Behind a four-port module cage, eight light-pipe legs must stand over eight board LEDs. This part locates and holds them. 100,000 a year; −40 to 85 °C; UL 94 V-0.

Sizes in mm: x from the cage's centre, y from its mouth, z from a datum 2.05 under the board's top.

- Cage rear wall: y 60.2 to 60.45. Its windows span z 4.3 to 7.1. Two are 2.1 wide at x ±4.75. Four are 1.2 wide, from x ±13.75 to ±14.95 and ±22.75 to ±23.95.
- Metal claws stand behind the wall at x 0 and ±19, up to z 4.2 and y 61.25.
- Port centres: x ±9.5 and ±28.5. LEDs 1.25 either side of each, y 64, tops at z 3.05.
- Legs about 1.2 thick, which must not be gripped.
- One peg a port, 1.24 over its corners and 1.3 long, pressed down at y 61.9.
- Light from one LED must not reach its neighbour's leg.
- It goes on from behind, without tools.

The part needs stiff snap arms and a flame rating, so I mould it in V-0 PBT with 30% glass.

It is a bar 75 long and 2.6 high with its underside at z 4.4, just over the claws. Two rigid keys, 2 wide, fit the 2.1 windows and set its position. Four arms, 0.8 thick, snap through the others; they only hold.

Each arm bends 0.25 over a free length of about 5.15. The strain is 3tδ/2L² = 3 x 0.8 x 0.25 / 53 = 1.1%, acceptable for a single fitting. The slits beside the arms end round, and 2.15 of bar remains behind them.

The legs hang in countersunk bores of 1.4, with about 0.1 free all round. Each peg goes into a socket of 1.2, deeper than the peg is long.

Behind each port a screen 0.8 thick reaches down to the board between the two LEDs. It also carries the push when the peg is pressed home.

The part in CadQuery (millimetres):

```python
"""Organiser."""

import cadquery as cq

T = 0.25
CORNER = 0.4
MOULD_PLAY = 0.1  # a side, round tabs of plastic in their slots
PORTS = 4
PITCH = 19
LENGTH, BOARD = 60.2, 2.05  # to the rear wall; seating plane
BACK = LENGTH + T
SIDES = (-1, 1)
PORT_X = [(i - (PORTS - 1) / 2) * PITCH for i in range(PORTS)]
POSTS = 47.5
LEG_X = 1.25
LEG_Y = POSTS + 16.5
TIE_Y = 61.9
SOCKET_D = 1.2
REAR_PEG_L = 1.3
LEAD_IN = 0.15
RACK_Z, RACK_H, RACK_HALF, RACK_BACK = 4.4, 2.6, 37.5, 67.4
LUG_W, LUG_L, LUG_GAP, LUG_R = 3, 1.4, 3, 0.6
RACK_TOP = RACK_Z + RACK_H
BORE_D, SCREEN_T = 1.4, 0.8  # the legs hang free in their bores; a screen between two LEDs stands on the board
KEY_X, KEY_W, KEY_L = 4.75, 2, 1.2  # rigid keys locate it in the rear wall
ARM_X, ARM_T, ARM_L, ARM_GAP, ARM_BARB, ARM_NOSE = (14.5, 23.5), 0.8, 4.8, 1, 0.3, 1.3


def block(x0, x1, y0, y1, z0=RACK_Z, z1=RACK_TOP):
    """A box between four edges, as thick as the rack unless told otherwise."""
    return cq.Workplane("XY", origin=(x0, y0, z0)).box(x1 - x0, y1 - y0, z1 - z0, centered=False)


hook = LENGTH - MOULD_PLAY
plan = cq.Workplane("XY", origin=(0, 0, RACK_Z))

rack = (
    block(0, RACK_HALF, BACK, RACK_BACK)
    .cut(block(RACK_HALF - LUG_W - LUG_GAP, RACK_HALF - LUG_W, RACK_BACK - LUG_L, RACK_BACK))
    .edges("|Z and (not (<X or <Y))")
    .fillet(LUG_R)
)
key = block(KEY_X - KEY_W / 2, KEY_X + KEY_W / 2, BACK - KEY_L, BACK).edges("|Z and <Y").chamfer(CORNER)
rack = rack.union(key)

for x in ARM_X:  # snap arms
    inner, outer = x - ARM_T / 2, x + ARM_T / 2
    gaps = (
        plan.pushPoints([(inner - ARM_GAP / 2, BACK), (outer + ARM_GAP / 2, BACK)])
        .slot2D(2 * ARM_L, ARM_GAP, 90)
        .extrude(RACK_H)
    )
    nose = (
        plan.polyline([
            (inner, BACK), (inner, hook - ARM_NOSE), (x + ARM_T / 4, hook - ARM_NOSE),
            (outer + ARM_BARB, hook - ARM_T / 4), (outer + ARM_BARB, hook), (outer, hook), (outer, BACK),
        ])
        .close()
        .extrude(RACK_H)
    )
    rack = rack.cut(gaps).union(nose)

rack = rack.mirror("YZ", union=True)

for x in PORT_X:  # screens, which also bear the push on the pegs
    rack = rack.union(
        block(x - SCREEN_T / 2, x + SCREEN_T / 2, TIE_Y - SOCKET_D / 2, RACK_BACK - CORNER, BOARD, RACK_Z)
    )

rack = (
    rack.faces(">Z")
    .workplane(origin=(0, 0, RACK_TOP))
    .pushPoints([(x + side * LEG_X, LEG_Y) for x in PORT_X for side in SIDES])
    .cskHole(BORE_D, BORE_D + 2 * LEAD_IN, 60, RACK_H)
    .pushPoints([(x, TIE_Y) for x in PORT_X])
    .hole(SOCKET_D, REAR_PEG_L + 2 * LEAD_IN)
)

result = rack
```
